A small fan motor needs a tube that holds its two ball bearings in line. Each bearing is 3 mm bore, 7 mm outside and 3 mm wide, with an inner ring 4.3 mm across. Their outermost faces are 13.5 mm apart; call one of them zero.

From 0 to 4 mm the tube sits in a plastic motor seat that is moulded round it and must never let it slip out. From 4 mm on, a wound stator with a 10.04 mm bore is glued over it. A spring of about 3 N pushes the two inner rings toward each other, and the outer rings must take that load. The rotor turns at 2,300 rpm for five years in air up to 55 °C. We use 100,000 tubes a year.

Both bearing seats must run true to each other, so I turn the tube from brass C360 bar in a single chucking, the far seat being cut from inside. Brass machines fast, which counts at 100,000 a year.

The tube is 10 mm outside and 13.5 mm long. Each end has a seat 7 mm across and 3 mm deep for a light push fit, with a 0.2 mm lead-in. The 6.2 mm bore between them leaves a shoulder 0.4 mm high, which stops the outer rings, takes the spring load and clears the inner rings.

A groove 9 mm across and 1.3 mm wide, starting 1.3 mm from the seat end, fills with plastic and locks the tube endwise. The wall under it is still 1 mm. A 0.3 mm chamfer at the other end leads the stator on.

The part in CadQuery (millimetres):

```python
"""Bearing tube."""

import cadquery as cq

TUBE_D = 10
TUBE_L = 13.5
TUBE_BORE = 6.2
TUBE_GROOVE = (9, 1.3, 1.3)
BEARING_W = 3
SEAT_D = 7
SEAT_LEAD = 0.2


def turned(profile):
    """A solid of revolution about z, from (r, z) corners."""
    return cq.Workplane("XZ").polyline(profile).close().revolve(360, (0, 0), (0, 1))


def tube_blank():
    """The bearing tube's outside, with the groove that the seat's plastic fills."""
    r, (d, at, w) = TUBE_D / 2, TUBE_GROOVE
    return turned([(0, 0), (r, 0), (r, at), (d / 2, at), (d / 2, at + w), (r, at + w), (r, TUBE_L - 0.3), (r - 0.3, TUBE_L), (0, TUBE_L)])


result = (
    tube_blank()
    .faces(">Z").workplane().cboreHole(TUBE_BORE, SEAT_D, BEARING_W)
    .faces("<Z").workplane().hole(SEAT_D, BEARING_W)
    .faces("<Z or >Z").edges(cq.selectors.RadiusNthSelector(0)).chamfer(SEAT_LEAD)
)
```
